In the wrist of an artificial hand, a torsion spring sits round a fixed 4 mm steel axle between two flat levers, and something has to carry the spring and keep the levers apart. The coil is 9.8 mm inside as fitted, shrinks to about 9.6 mm when the wrist is fully flexed, and is 19.2 mm long. The levers' inner faces must stay 19.4 mm apart, and each lever turns up to 70° on the axle while the other stands still. The place is closed against dirt, and 100 pieces are needed a year.

The piece is a spacer and a spring guide at once, and both coil and levers rub on it. Acetal slides against steel and aluminium without grease, and it turns from bar in one chucking.

- **Length 19.2 mm:** this leaves 0.1 mm to each lever, so neither is clamped when the other moves.
- **Outside 8.8 mm:** the coil has 1.0 mm of play on diameter as fitted and still 0.8 mm when wound tight. It can't grip the arbor and lose torque.
- **Bore 4.1 mm:** it slips over the 4 mm axle by hand.

The wall is then 2.35 mm. One outer edge has a 0.3 mm chamfer, which leads the arbor into the coil.

The part in OpenSCAD (millimetres):

```openscad
// Spring arbor. Carries the wrist's spring and keeps its levers apart.

$fn = 96;

LUG_IN = 11.8;
ARBOR_D = 8.8;
ARBOR_BORE = 4.1;
LEVER_T = 2;
LEVER_PLAY = 0.1;
LEAD_IN = 0.3;

LEVER_Y = LUG_IN - LEVER_PLAY - LEVER_T;
ARBOR_LENGTH = 2 * (LEVER_Y - LEVER_PLAY);

bore = ARBOR_BORE / 2;
half = ARBOR_LENGTH / 2;

rotate_extrude()
    polygon([
        [bore, -half],
        [ARBOR_D / 2, -half],
        [ARBOR_D / 2, half - LEAD_IN],
        [ARBOR_D / 2 - LEAD_IN, half],
        [bore, half]
    ]);
```
